A chip inside a closed plug has no air of its own and must shed its heat into the metal cover above it.
- Chip: 5×5 mm flat top, 0.25 W.
- Cover: a flat seat 5.2×5.2 mm with 0.5 mm corner radii and a rim 0.5 mm deep. The seat is 1.6 mm above the chip when the plug is closed.
- Temperature drop from chip to cover: 8 K at most.
- The part also holds the circuit board down on its ledges, without overloading the chip's solder joints.
- It is laid on by hand before the cover is shut, and stays in place for life at 0 to 70 °C.

The gap varies with casting and solder heights, so the filler must be soft and thicker than the gap. I use filled silicone sheet of 3 W/mK, 2.0 mm thick. Closing the cover squeezes it by 0.4 mm, or 20%, which keeps it in contact and presses lightly on the board.

At 1.6 mm over 25 mm² the resistance is 0.0016 / (3 × 0.000025) = 21 K/W. With 0.25 W that is a drop of about 5 K, inside the 8 K allowed.

The outline is the chip's own 5×5 mm, which enters the rim with 0.1 mm on each side. Its corners are rounded to 0.5 mm to suit the seat and the steel-rule die that cuts it.

CAD program (CadQuery, mm):

```python
"""Thermal pad."""

import cadquery as cq

CHIP = 5
PAD_T = 2
PAD_R = 0.5

result = (
    cq.Workplane("XY")
    .rect(CHIP, CHIP)
    .extrude(PAD_T)
    .edges("|Z")
    .fillet(PAD_R)
)
```
